This gear closes one finger of a prosthetic hand. Its driver is a hardened single-start worm with a right-hand thread: module 0.7, 14.5° pressure angle, 5.8 mm pitch diameter, axis 9 mm to the back of the knuckle axis. One turn of the worm must move the gear 22.5°.

It turns on a 4 mm pin between bush faces 8.2 mm apart. Its rim runs in a slot 4.4 mm wide, 7.8 mm deep from the axis. It works over 70° and pushes a 4 mm wide hook on the finger. The hook's face lies 0.8 mm to the back of the finger's centre line, from 3.7 mm out to a throat at 7.4 mm with 2 mm corners. A knocked finger's hook must be free to fold toward the palm by 70°.

On each side a spiral spring of 0.4 × 1.8 mm strip hooks on. For homing it meets a 2 mm pin, 6.3 mm from the axis, 140° from the open finger by way of the palm.

Holding load: 3.7 Nm. Make 1,200 a year.

A step of 22.5° means 16 teeth. At 3.7 Nm they carry 3.7 Nm / 5.6 mm = 660 N, perhaps on one tooth, which is beyond bronze. I use 16MnCr5, case-hardened to 60 HRC and ground in the bore.

Steel on steel needs a good contact, so the teeth are throated: the root follows the worm in a 5 mm arc, and the flanks touch along lines. The blank is turned, and the gaps are milled one by one. Hardening distorts the flanks a little, and at 60 HRC they hardly bed in by themselves, so each gear is then lapped in with its own worm, in their own housing.

Teeth stay only where they are needed, from the face that pushes the hook round to a heel that meets the homing pin. The rest is cut down to a core of 2.9 mm radius, and that is the room in which a knocked finger folds. Beyond 5.1 mm the pushing face falls away by 30°, clear of the round in the hook's throat.

The rim is 4 mm wide. Hubs, 5.6 mm across, have notches for the springs and leave 0.05 mm a side to the bushes, which keeps the throat centred on the worm.

The model, in CadQuery:

```python
"""Worm wheel. Turns freely on the knuckle pin. Its dog presses the finger shut and its springs draw it open; the empty half is the room in which a knocked finger folds away from it."""

import math
import cadquery as cq

OPEN_ANGLE = 25  # an open finger leans this far toward the palm
MODULE = 0.7
TEETH = 16
PRESSURE_ANGLE = 14.5
BACKLASH = 0.025  # taken off worm and wheel alike
CENTRES = 9
WHEEL_D, WORM_D = MODULE * TEETH, 5.8
SHIFT = CENTRES - (WHEEL_D + WORM_D) / 2
WHEEL_TIP = WHEEL_D / 2 + SHIFT + MODULE
WHEEL_FACE, WHEEL_CHAMFER = 4, 0.3
WHEEL_ROOT, THROAT_R, ROOT_ROUND = WHEEL_TIP - 2.25 * MODULE, 5, 0.25  # the floor of a gap: its radius in the middle, its arc round the worm, and the height of its corners
CORNER_SHARE = 0.35  # of the floor's width, for each corner
FOOT_RELIEF = 0.01  # each flank falls back toward its foot, clear of the worm's crest
WHEEL_HUB_D, WHEEL_HUB, WHEEL_CORE = 5.6, 2.05, 2.9  # a finger's wheel: hubs for its springs, and its radius where it has no teeth
HUB_NOTCH = 1.5  # takes a spring's tang
DOG_FACE, LAST_TOOTH = 0.8, 9  # the ends of its teeth: a face this far over the finger's axis, and the gap behind this tooth
DOG_END, DOG_RELIEF = 5.1, 30  # from here on the face falls away by this angle, clear of the round in the hook's throat
HEEL_SHARE = 0.33  # of a pitch behind the last tooth: the face that meets the heel pin
HEEL_ANGLE = (LAST_TOOTH + HEEL_SHARE) * 360 / TEETH
WORM_LEAD = math.pi * MODULE
FINE_CORNER = 0.8
PIN_D = 4


def belt(workplane, *wheels):
    """The outline of a belt that runs anticlockwise round wheels (x, y, radius); it passes inside those of negative radius."""
    runs = []
    for (x0, y0, r0), (x1, y1, r1) in zip(wheels, wheels[1:] + wheels[:1]):
        way = math.atan2(y1 - y0, x1 - x0) - math.asin((r1 - r0) / math.hypot(x1 - x0, y1 - y0))
        out_x, out_y = math.sin(way), -math.cos(way)
        runs.append(((x0 + out_x * r0, y0 + out_y * r0), (x1 + out_x * r1, y1 + out_y * r1)))
    profile = workplane.moveTo(*runs[0][0])
    for (_, end), (onward, _), wheel in zip(runs, runs[1:] + runs[:1], wheels[1:] + wheels[:1]):
        profile = profile.lineTo(*end)
        if wheel[2]:
            profile = profile.tangentArcPoint(onward, relative=False)
    return profile.close()


def throat(z):
    """The wheel's root radius at z across the face: it follows the worm."""
    return WHEEL_ROOT + THROAT_R - math.sqrt(THROAT_R**2 - z**2)


def flank(radius, z, hand):
    """A point on one flank of the gap on +x: the furthest that the worm's thread reaches round this circle of the wheel as both turn."""
    def reach(angle):
        depth = CENTRES - radius * math.cos(angle)
        half_thread = WORM_LEAD / 4 + BACKLASH / 2 - (math.hypot(depth, z) - WORM_D / 2) * math.tan(math.radians(PRESSURE_ANGLE))
        helix = hand * WORM_LEAD * math.atan2(z, depth) / math.tau
        return angle + (half_thread + helix - radius * math.sin(angle)) / (WHEEL_D / 2)

    in_mesh = math.acos(throat(z) / radius)
    relief = FOOT_RELIEF * max(0, 2 - (radius - throat(z)) / ROOT_ROUND) ** 2
    turn = hand * (max(reach(in_mesh * k / 100) for k in range(-100, 101)) + relief / radius)
    return cq.Vector(radius * math.cos(turn), radius * math.sin(turn), z)


def gap_section(z):
    """The gap on +x, at z across the face: two flanks that run out past the rim, and a floor with round corners."""
    floor, foot = throat(z), throat(z) + ROOT_ROUND
    middle = cq.Vector(0, 0, z)
    shares = [(k / 7) ** 1.5 for k in range(8)]
    flanks = [
        cq.Edge.makeSpline([flank(foot + (WHEEL_TIP + 0.05 - foot) * s, z, hand) for s in shares], parameters=shares)
        for hand in (-1, 1)
    ]
    feet = [edge.startPoint() for edge in flanks]
    ends = [(a + (b - a) * CORNER_SHARE - middle).normalized() * floor + middle for a, b in (feet, feet[::-1])]
    corners = [cq.Edge.makeTangentArc(edge.startPoint(), edge.tangentAt(0) * -1, end) for edge, end in zip(flanks, ends)]
    rim = cq.Edge.makeThreePointArc(flanks[1].endPoint(), cq.Vector(WHEEL_TIP + 0.5, 0, z), flanks[0].endPoint())
    return cq.Wire.assembleEdges([flanks[0], corners[0], cq.Edge.makeLine(*ends), corners[1], flanks[1], rim])


def turned(radius, half):
    """A wheel's rim or hubs, from one chamfered end to the other."""
    return (
        cq.Workplane("XZ")
        .polyline([
            (0, -half),
            (radius - WHEEL_CHAMFER, -half),
            (radius, WHEEL_CHAMFER - half),
            (radius, half - WHEEL_CHAMFER),
            (radius - WHEEL_CHAMFER, half),
            (0, half),
        ])
        .close()
        .revolve(360, (0, 0, 0), (0, 1, 0))
    )


def toothed_blank():
    """A whole throated wheel, with a tooth on +x."""
    gap = cq.Solid.makeLoft([gap_section((WHEEL_FACE + 0.1) * k / 8) for k in range(-4, 5)])
    gaps = cq.Workplane("XY").polarArray(0, 180 / TEETH, 360, TEETH).eachpoint(lambda loc: gap.moved(loc))
    return turned(WHEEL_TIP, WHEEL_FACE / 2).cut(gaps)


def wheel_sector():
    """What stays of a finger's wheel (x toward the back, y along the finger): from the heel round the teeth to the dog's face, and a core."""
    out, heel = WHEEL_D, cq.Location((0, 0, 0), (0, 0, 1), -HEEL_ANGLE)
    tip, corner = (
        (heel * cq.Location((x, y, 0))).toTuple()[0]
        for x, y in ((0, out), (FINE_CORNER, math.sqrt(WHEEL_CORE**2 + 2 * WHEEL_CORE * FINE_CORNER)))
    )
    return belt(
        cq.Workplane("XY", origin=(0, 0, -WHEEL_FACE)),
        (tip[0], tip[1], 0),
        (out, -out, 0),
        (out, out, 0),
        (DOG_FACE + (out - DOG_END) * math.tan(math.radians(DOG_RELIEF)), out, 0),
        (DOG_FACE, DOG_END, 0),
        (DOG_FACE - FINE_CORNER, WHEEL_CORE + FINE_CORNER + 0.02, -FINE_CORNER),
        (0, 0, WHEEL_CORE),
        (corner[0] * 1.005, corner[1] * 1.005, -FINE_CORNER),
    ).extrude(2 * WHEEL_FACE)


notches = (
    cq.Workplane("XY")
    .pushPoints([(WHEEL_HUB_D / 2, -0.2 - HUB_NOTCH / 2, way * (WHEEL_FACE + WHEEL_HUB) / 2) for way in (-1, 1)])
    .box(WHEEL_HUB_D, HUB_NOTCH, WHEEL_HUB)
    .rotate((0, 0, 0), (0, 0, 1), -OPEN_ANGLE)
)

wheel = (
    toothed_blank()
    .intersect(wheel_sector())
    .union(turned(WHEEL_HUB_D / 2, WHEEL_FACE / 2 + WHEEL_HUB))
    .faces(">Z")
    .workplane(origin=(0, 0, 0))
    .hole(PIN_D)
    .cut(notches)
)

result = wheel
```
